- Guides and returns the track at the rear of a small robot. It is not driven.
- Track: 718.2 mm round its inner face, 4 mm thick, with 27 holes of 12 mm diameter at a pitch of 26.6 mm. Its lugs stand 5 mm above the belt.
- The front wheel has the same diameter, and the axles are 213 mm apart.
- Bush: 12 mm outside, 16 mm long. Half of it sits in this wheel and half in a 32 mm disc on the outer face, which has two M3 threads on a 19 mm circle.
- The axle's 12 mm shoulder bears on the inner face, round an 8 mm journal. The hull's wall is 9.1 mm from that face.
- Load: up to 700 N on the rim, estimated for a flat drop of 100 mm.
- Sand, water and frost.
- 200 a year.

The track fixes the rim: (718.2 − 2 × 213) / π = 93 mm. Round it go 292.2 / 26.6 = 11 teeth. They are 4.5 mm high, so they pass through the belt but stay below the lugs.

I rout the wheel from 10 mm polyethylene plate. It is tough, takes up no water and needs no mould, which 200 a year would hardly pay for. Eight spiral slots, 3.2 mm wide, let the rim give when the robot drops.

The bush presses into an 11.9 mm seat, 8.1 mm deep from the outer face. Below it a lip 1.9 mm thick, with an 8.5 mm hole, keeps the bush in and gives the axle's shoulder a face to run on. If this seat alone took the drop, it would see 700 / (12 × 7.1) = 8 MPa, which polyethylene bears. Two 3.4 mm holes let screws draw the disc on.

CAD program (FreeCAD, mm):

```python
"""Idler wheel."""

import math
import FreeCAD as App
import Part
from FreeCAD import Vector

M3_CLEAR = 3.4
LEAD_IN = 0.5
WHEEL_D, WHEEL_T, TEETH = 93, 10, 11
TOOTH_H, TOOTH_ROOT, TOOTH_TIP, TOOTH_FILLET = 4.5, 5.4, 1.4, 2.5
SPIRALS, SPIRAL_W = 8, 3.2
SPIRAL = [(16, 0), (27.5, 17), (34.5, 42)]  # radius and sweep of a slot's start, middle and end
IDLER_SPIRAL_AT = 25
DISC_PCD = 19
DISC_SCREWS_AT = 60
BUSH_D = 12
BUSH_L = 16
BUSH_SEAT, BUSH_SEAT_L, BUSH_LIP = BUSH_D - 0.1, BUSH_L / 2 + 0.1, 8.5  # a lip in wheel and disc shuts the bush in


def polar(radius, degrees):
    return Vector(radius * math.cos(math.radians(degrees)), radius * math.sin(math.radians(degrees)), 0)


def circle_of(pcd, count, start=0):
    return [polar(pcd / 2, start + 360 * k / count) for k in range(count)]


def turned(*profile):
    """A solid of revolution about z through the points (diameter, z)."""
    points = [Vector(d / 2, 0, z) for d, z in profile]
    face = Part.Face(Part.makePolygon(points + points[:1]))
    return face.revolve(Vector(0, 0, 0), Vector(0, 0, 1), 360)


def wheel_rim():
    """The toothed outline, one tooth on +y."""
    rim = WHEEL_D / 2
    foot = Vector(TOOTH_ROOT / 2, math.sqrt(rim**2 - (TOOTH_ROOT / 2) ** 2) - 0.3, 0)
    tip = Vector(TOOTH_TIP / 2, rim + TOOTH_H, 0)

    # the root fillet touches the rim and the flank
    along = (tip - foot).normalize()
    out = Vector(along.y, -along.x, 0)
    reach = out.dot(foot) + TOOTH_FILLET
    centre = out * reach + along * math.sqrt((rim + TOOTH_FILLET) ** 2 - reach**2)
    on_rim = centre * (rim / (rim + TOOTH_FILLET))
    on_flank = centre - out * TOOTH_FILLET
    halfway = centre + (on_rim + on_flank - centre * 2).normalize() * TOOTH_FILLET

    side = [on_rim, halfway, on_flank, tip]
    tooth = side + [Vector(-p.x, p.y, 0) for p in reversed(side)]
    gap = [polar(rim, 90 + 180 / TEETH), polar(rim, math.degrees(math.atan2(on_rim.y, on_rim.x)) + 360 / TEETH)]

    edges = []
    for k in range(TEETH):
        turn = App.Rotation(Vector(0, 0, 1), 360 * k / TEETH)
        p = [turn.multVec(v) for v in tooth + gap]
        edges += [
            Part.Arc(p[0], p[1], p[2]).toShape(),
            Part.LineSegment(p[2], p[3]).toShape(),
            Part.LineSegment(p[3], p[4]).toShape(),
            Part.LineSegment(p[4], p[5]).toShape(),
            Part.Arc(p[5], p[6], p[7]).toShape(),
            Part.Arc(p[7], p[8], p[9]).toShape(),
        ]
    return Part.Face(Part.Wire(edges))


def spiral_points(start, hand):
    return [polar(radius, start + hand * sweep) for radius, sweep in SPIRAL]


def spiral_slot(start, hand):
    """A round-ended slot along the arc through the spiral's points."""
    arc = Part.Arc(*spiral_points(start, hand)).toShape()
    first, last = arc.FirstParameter, arc.LastParameter
    left, right, ends = [], [], []
    for t in (first, (first + last) / 2, last):
        point = arc.valueAt(t)
        ahead = arc.tangentAt(t) * (SPIRAL_W / 2)
        aside = Vector(-ahead.y, ahead.x, 0)
        left.append(point + aside)
        right.append(point - aside)
        ends.append(point - ahead if t == first else point + ahead)
    edges = [
        Part.Arc(left[0], left[1], left[2]).toShape(),
        Part.Arc(left[2], ends[2], right[2]).toShape(),
        Part.Arc(right[2], right[1], right[0]).toShape(),
        Part.Arc(right[0], ends[0], left[0]).toShape(),
    ]
    return Part.Face(Part.Wire(edges))


def wheel_blank(start, hand):
    """The spiral slots let the rim give when the robot drops."""
    blank = wheel_rim().extrude(Vector(0, 0, WHEEL_T))
    for k in range(SPIRALS):
        blank = blank.cut(spiral_slot(start + 360 * k / SPIRALS, hand).extrude(Vector(0, 0, WHEEL_T)))
    return blank


DISC_HOLES = circle_of(DISC_PCD, 2, DISC_SCREWS_AT)


def bush_room():
    """From z = 0, where wheel and disc meet, down."""
    return turned((0, 0), (BUSH_SEAT + 2 * LEAD_IN, 0), (BUSH_SEAT, -LEAD_IN), (BUSH_SEAT, -BUSH_SEAT_L), (BUSH_LIP, -BUSH_SEAT_L), (BUSH_LIP, -BUSH_L), (0, -BUSH_L))


wheel = wheel_blank(IDLER_SPIRAL_AT, 1)
wheel = wheel.cut(bush_room().translated(Vector(0, 0, WHEEL_T)))
for hole in DISC_HOLES:
    wheel = wheel.cut(Part.makeCylinder(M3_CLEAR / 2, WHEEL_T + 2, hole - Vector(0, 0, 1)))

result = wheel
Part.show(result)
```
